The drive of a friction toy sits in a two-part case. This half carries the gears' fixed pins. Datum: x from the joint between the halves, positive toward the other half; y rearward; z from the floor.

Shafts (y, z):
- Axle (7.2, 10.5): 2.0 mm, with knurled ends 2.2 mm across that must pass through. Its collar starts at x = −6.35. It carries 22 N at this side.
- Two gear pins (4.76, 18.49) and (−2.83, 24.20): 1.5 mm, held fast here by their knurled ends. The gears begin at x = −6.55.
- Flywheel shaft (−4.61, 14.11): 1.8 mm pivot ending at x = −6.75, collar from −4.65.

Room and neighbours:
- Tip radii in the same order: 6.1, 6.8, 8.1 and 9.0 mm.
- A push rod passes outside, from x = −8.3. It needs a rest near (−2.5, 30.5) during assembly.
- The other half has 2 mm studs at (−17.6, 9.5), (17.2, 9.5) and (−2.8, 35.9), whose free ends reach 5.7 mm behind the joint and are then flattened into heads.
- A floor plate hooks on at y = −9.5, z = 15.2.

200,000 a year, greased once.

The gears mesh well only if the spacing of the shafts is true, and at this volume one mould core gives it for nothing. The half is an ABS cup, 8 mm deep, with a 1.1 mm floor and a 1 mm wall drawn as a band round the gears and flywheel.

Each shaft has its boss. The axle's bore is 2.3 mm, so the knurl passes, and its boss ends 0.15 mm short of the collar. Behind its lead-in the bearing is 1.2 mm long: 22 / (2 × 1.2) is about 9 MPa, and only while someone leans on the toy. The pins' bores are 1.485 mm for a press fit, and their bosses leave the gears 0.15 mm of float. The flywheel's pivot runs in a blind 2 mm bore and ends on its floor, where thrust meets a small, slow radius.

Three lugs, 2.8 mm thick, have 2.2 mm holes, so the studs can be staked behind them. Outside stand a 0.85 mm ledge for the hook and a 3 mm peg for the rod. The gate is on a lug, away from every bearing.

CAD program (build123d, mm):

```python
"""Case gear side. Its bosses take the thrust of the axle's collar and of both gears; the flywheel's shaft ends on the floor of a blind bearing.
The program's x, y and z are the brief's y, z and x; the joint lies on its z = 0."""

import math
from itertools import accumulate
from build123d import *

PLAY = 0.1
LEAD_IN = 0.3  # chamfer of bores, pins and shafts
PEG_D = 2
PRESS = 0.015  # interference under a knurl, whose crests stand another 0.1 proud all round and bite into the bore
RUN = 0.2  # clearance on a diameter, and the float of what runs between two faces
STUD_HOLE_D = PEG_D + RUN
WHEEL_D = 21
PLATE_Z = (6.1, 7.3)
HOOK_Y = -9.5
HOOK_WIDTH = 3
HOOK_Z = 15.3
LEDGE = (0.85, 1.2)
MODULE = 0.5
SHIFT = 0.35
STAGES = ((23, 10, 107), (26, 12, 143), (31, 10, 260))  # teeth of wheel and pinion, and the pinion's bearing from the wheel
AXLE_Y = 7.2
AXLE_BORE = 2.3  # the knurled ends, 2.2 over their crests, pass through it
SHAFT_COLLAR = 0.5
PIVOT_D = 1.8
GEAR_PIN_D, GEAR_HUB_D = 1.5, 3.6
CASE_HALF, CASE_FLOOR, CASE_WALL, CASE_GAP, CASE_DRAFT = 8, 1.1, 1, 0.4, 1
CASE_INSIDE = CASE_HALF - CASE_FLOOR
END_FLOAT = 0.15  # each way
WHEEL_FACES, FACE_GAP = (3, 1.6, 1.3), 0.8  # with both neighbours floated together and cocked on their pins, 0.2 of the gap is left
PINION_OVERRUN = 0.4  # past the wheel that it meshes with
GEAR_X = tuple(accumulate((face + FACE_GAP for face in WHEEL_FACES), initial=RUN + END_FLOAT - CASE_INSIDE))  # where the three wheels and the flywheel begin
AXLE_GEAR_RECESS = 0.7
AXLE_COLLAR_X = GEAR_X[0] + AXLE_GEAR_RECESS - SHAFT_COLLAR
FLYWHEEL_D = 18
ROD_REST, ROD_REST_D = (-2.5, 30.5), 3  # pegs that the rods lie on until their cranks are in
LUG_D = 4.4
LUG_HALF = 2.8
LUGS = ((-17.6, PLATE_Z[1] + LUG_D / 2), (17.2, PLATE_Z[1] + LUG_D / 2), (-2.8, 35.9))
LUG_ROOTS = ((3.3, 0), (-3.3, 0), (0, -2.2))
BEARING_BOSS_D = 4.3
CENTRE_ALLOWANCES = (0.1, 0, 0)  # on each stage's centres: the toy's weight lifts the axle in its bores toward the first gear
SHAFTS = [(AXLE_Y, WHEEL_D / 2)]
for (wheel_teeth, pinion_teeth, bearing), allowance in zip(STAGES, CENTRE_ALLOWANCES):
    centres = MODULE * (wheel_teeth + pinion_teeth) / 2 + allowance
    SHAFTS.append((SHAFTS[-1][0] + centres * math.cos(math.radians(bearing)), SHAFTS[-1][1] + centres * math.sin(math.radians(bearing))))
SPRING_FITTED = 3.4
SPRING_X = (GEAR_X[2] - PINION_OVERRUN - SPRING_FITTED, GEAR_X[2] - PINION_OVERRUN)
ROD_X = 8.3
ROD_THICKNESS = 2
ECCENTRIC_TRACK = ROD_X + ROD_THICKNESS - CASE_HALF


def led_hole(d, depth=None):
    """A hole with a lead-in at its mouth."""
    CounterSinkHole(d / 2, d / 2 + LEAD_IN, depth, 90)


def tip_radius(teeth, shift):
    return MODULE * (teeth / 2 + shift + (0.85 if shift > 0 else 1))


def case_outline(grow=0.0):
    """A band drawn round the three wheels and the flywheel."""
    radii = [r + CASE_GAP + CASE_WALL + grow for r in (*(tip_radius(stage[0], -SHIFT) for stage in STAGES), FLYWHEEL_D / 2)]
    touch = []
    for k in range(4):
        (a, ra), (b, rb) = ((Vector(SHAFTS[i % 4]), radii[i % 4]) for i in (k, k + 1))
        way = Vector(1, 0).rotate(Axis.Z, math.degrees(math.atan2((b - a).Y, (b - a).X) - math.acos((ra - rb) / (b - a).length)))
        touch.append((a + way * ra, b + way * rb))
    with BuildSketch() as sketch:
        with BuildLine():
            for k in range(4):
                Line(*touch[k])
                RadiusArc(touch[k - 1][1], touch[k][0], -radii[k])
        make_face()
    return sketch.sketch


def case_cup(way):
    """Half the case, with its three lugs, the ledge for the floor plate's hook and the rod's rest; way is the side of the seam that it lies on."""
    with BuildPart() as cup:
        extrude(case_outline(), CASE_HALF, dir=(0, 0, way), taper=CASE_DRAFT)
        with BuildSketch():
            for lug, root in zip(LUGS, LUG_ROOTS):
                SlotCenterPoint(Vector(lug) + root, lug, LUG_D)
        extrude(amount=way * LUG_HALF)
        with BuildSketch(Plane.XY.offset(way * CASE_HALF)):
            with Locations((HOOK_Y, HOOK_Z - PLAY)):
                Rectangle(HOOK_WIDTH, LEDGE[1], align=(Align.CENTER, Align.MAX))
        extrude(amount=way * LEDGE[0])
        with BuildSketch(Plane.XY.offset(way * CASE_HALF)):
            with Locations(ROD_REST):
                Circle(ROD_REST_D / 2)
        extrude(amount=ECCENTRIC_TRACK, dir=(0, 0, way), taper=CASE_DRAFT)
        extrude(case_outline(-CASE_WALL), CASE_INSIDE, dir=(0, 0, way), taper=CASE_DRAFT, mode=Mode.SUBTRACT)
    return cup.part


def spacer(y, z, d, root, end):
    """A boss on the floor of a case half, from x = root to x = end."""
    height = abs(root - end)
    return Solid.make_cone(d / 2, d / 2 + height * math.tan(math.radians(CASE_DRAFT)), height, Plane((y, z, end), z_dir=(0, 0, root - end)))


hubs, flywheel = GEAR_X[0] - END_FLOAT, SPRING_X[0] - SHAFT_COLLAR - CASE_GAP
seats = ((BEARING_BOSS_D, AXLE_COLLAR_X - END_FLOAT, AXLE_BORE, None), (GEAR_HUB_D, hubs, GEAR_PIN_D - PRESS, None),
         (GEAR_HUB_D, hubs, GEAR_PIN_D - PRESS, None), (BEARING_BOSS_D, flywheel, PIVOT_D + RUN, flywheel + CASE_INSIDE))
with BuildPart() as case:
    add(case_cup(-1))
    for shaft, (d, end, bore, depth) in zip(SHAFTS, seats):
        add(spacer(*shaft, d, -CASE_INSIDE, end))
        with Locations((*shaft, end)):
            led_hole(bore, depth)
    with Locations(*LUGS):
        led_hole(STUD_HOLE_D)

result = case.part
```
